- Job: close the underside of a small waterproof servo, and come off for service.
- Datum: centre of the servo's outer base, z up.
- Case above: outline 59.5 x 29.5, joint face at z 5.2. Its recess is 1.2 deep, with ends of radius 13 about x ±15.25.
- Four M2.5 threads in the case on 53.5 x 23.5, starting at z 5.2 and 6.3 deep.
- A motor 24 across at x −13.25 reaches down to z 1.6; a 0.2 insulating film must lie under it.
- A rubber lead grommet sits at one end in a seat 9.6 wide, and its inner flange reaches down to the joint face.
- Seal: O-ring of 0.8 cord. Test: 2 m of water, 0.02 MPa.
- Nothing may stand below z 0.
- Quantity: 1,500 a year, in lots of a few hundred.

The motor leaves 1.6 mm for floor, film and air. A 1.1 floor plus the 0.2 film keeps 0.3 clear. Over a 24.4 span, 0.02 MPa bends that floor with about 5 MPa, so 6061-T6 is ample. Lots of a few hundred suit milling: inside first, then the outer face and counterbores, then black anodising.

A lip 1 high and 12.92 in end radius enters the recess with 0.08 play and keeps the O-ring in place. The ring's groove is 0.6 deep, a 25% squeeze on 0.8 cord. It leaves only 0.48 of wall at the two ends, which must not be dented. The screws stand outside the groove and need no seals. Their counterbores are 3.4 deep, so the 2.5 heads sit 0.9 inside the base.

The lip is cut away over 9.6 at both ends, though only one has a grommet, so the cover fits either way round.

The model, in CadQuery:

```python
"""Bottom cover."""

import cadquery as cq

LENGTH, WIDTH, CORNER_R = 59.5, 29.5, 0.5
LOWER_SEAM = 5.2
OUTPUT_X = LENGTH / 2 - 14.5
CHAMFER = 0.3
SCREW_X, SCREW_Y = 53.5, 23.5
SCREW_CLEAR_D = 2.7
COUNTERBORE_D = 4.7
BOTTOM_SEAT_Z = 3.4
LIP_R = 12.92
WELL_R = 12.2
LIP_H = 1
SEAL_GROOVE_W = 1.1
SEAL_GROOVE_DEPTH = 0.6
LIP_CHAMFER = 0.2
FLOOR_T = 1.1
GROMMET_SEAT_W = 9.6
SCREW_PLACES = [(i * SCREW_X / 2, j * SCREW_Y / 2) for i in (-1, 1) for j in (-1, 1)]


def oval(r, bottom, top):
    """The case's inner outline: round about the output, and alike at the motor end."""
    return (
        cq.Workplane("XY", origin=(0, 0, bottom))
        .slot2D(2 * OUTPUT_X + 2 * r, 2 * r)
        .extrude(top - bottom)
    )


cover = (
    cq.Workplane("XY")
    .box(LENGTH, WIDTH, LOWER_SEAM, centered=(True, True, False))
    .edges("|Z")
    .fillet(CORNER_R)
    .faces("<Z")
    .edges()
    .chamfer(CHAMFER)
)

# Seal groove, lip with the grommet's gap at both ends so that it fits either way round, hollow, counterbores
groove_z = LOWER_SEAM - SEAL_GROOVE_DEPTH
lip = oval(LIP_R, groove_z, LOWER_SEAM + LIP_H).faces(">Z").edges().chamfer(LIP_CHAMFER)
gaps = (
    cq.Workplane("XY", origin=(0, 0, LOWER_SEAM))
    .pushPoints([(-LENGTH / 2, 0), (LENGTH / 2, 0)])
    .rect(WIDTH / 2, GROMMET_SEAT_W)
    .extrude(LIP_H)
)
cover = (
    cover.cut(oval(LIP_R + SEAL_GROOVE_W, groove_z, LOWER_SEAM))
    .union(lip)
    .cut(gaps)
    .cut(oval(WELL_R, FLOOR_T, LOWER_SEAM + LIP_H))
    .faces("<Z")
    .workplane(origin=(0, 0, 0))
    .pushPoints(SCREW_PLACES)
    .cboreHole(SCREW_CLEAR_D, COUNTERBORE_D, BOTTOM_SEAT_Z)
)

result = cover
```
